- The mouth of a purge nozzle that a wafer pod lands on; nitrogen, or the air it displaces, passes through at 25 l/min.
- Pod side: soft grommets with a bore of 6.35 or 14.5, or with a raised lip of 14.7 to 17.7. Each must seal under 6.8 N.
- Nozzle body: a 24 mm round stem, its face 0.5 below the pod datum, with an M10 × 1 thread 21.5 deep. An O-ring, 11 × 1.5, lies in a recess 14.5 across in that face.
- A flat rubber ring, 8.4 × 20.1 and 2 thick when free, belongs to the tip.
- At rest the top stands 4 above the datum. The surrounding cover has a 26 mm hole.
- It must unscrew from above for cleaning, and shed no particles.
- 80 a year.

One tip has to seal three kinds of grommet, so it has three sealing zones. An inner ridge, 7 to 9 mm, seals round a 6.35 bore. An outer ridge, 19.5 to 21.6, seals round a 14.5 bore. The rubber ring between them takes the raised lips. Rubber keeps its volume, so the squeeze in the groove thickens the ring from 2 to 2.23. The groove is 2.5 deep, which leaves the ring 0.27 below the ridges, so a flat grommet meets metal first. On the narrow ridge 6.8 N gives about 0.27 MPa, on the wide one 0.10.

The groove's inner wall is 0.6 larger than the free ring's bore and its outer wall 0.6 smaller than the ring's outside, so the ring stays in by its own squeeze.

The head is 4.5 high, from the stem's face to the required level, and 24 across, which covers the O-ring. Two flats, 22 apart, take a spanner from above. The M10 × 1 shank is 20 long with a relief under the head, and the gas bore is 6.5.

316L is turned, the flats are milled, and electropolishing leaves a smooth surface that cleans easily.

CAD program (CadQuery, mm):

```python
"""Nozzle tip. The inner ridge seals grommets of bore 6.35, the outer ridge those of 14.5, and the ring between them lips of 14.7 to 17.7.
z = 0 is the head's underside, which sits on the stem's face, 0.5 below the pod datum; +z points up to the pod."""

import cadquery as cq

NOZZLE_D = 24
TIP_H = 4.5
TIP_THREAD = 10
NOZZLE_BORE = 6.5
TIP_SHANK_L = 20
TIP_RELIEF = (8.4, 2)
TIP_FLATS = 22
TIP_MOUTH = 7
TIP_RIM_D = 21.6
SEAL_ID = 9
SEAL_OD = 19.5
SEAL_FLOOR = 2
FINE_PITCH = 1  # of the M10 thread
THREAD_LEAD = 0.75


def turned(profile):
    """Revolves a profile of (radius, height) about the Z axis."""
    return cq.Workplane("XZ").polyline(profile).close().revolve(360, (0, 0), (0, 1))


def threaded_end(d, pitch, length, relief):
    """A threaded shank that points down from its shoulder, with a relief at the root and a chamfer at the tip."""
    lead = THREAD_LEAD * pitch
    return turned([(0, 0), (relief[0] / 2, 0), (relief[0] / 2, -relief[1]), (d / 2, -relief[1]),
                   (d / 2, lead - length), (d / 2 - lead, -length), (0, -length)])


tip = turned([(0, 0), (NOZZLE_D / 2, 0), (NOZZLE_D / 2, SEAL_FLOOR), (TIP_RIM_D / 2, TIP_H), (SEAL_OD / 2, TIP_H),
              (SEAL_OD / 2, SEAL_FLOOR), (SEAL_ID / 2, SEAL_FLOOR), (SEAL_ID / 2, TIP_H), (0, TIP_H)])
tip = tip.union(threaded_end(TIP_THREAD, FINE_PITCH, TIP_SHANK_L, TIP_RELIEF))
tip = (
    tip.faces(">Z")
    .workplane(origin=(0, 0, TIP_H))
    .cskHole(NOZZLE_BORE, TIP_MOUTH, 90)
)
# spanner flats
tip = tip.intersect(cq.Workplane("XY").box(TIP_FLATS, 2 * NOZZLE_D, 2 * NOZZLE_D))

result = tip
```
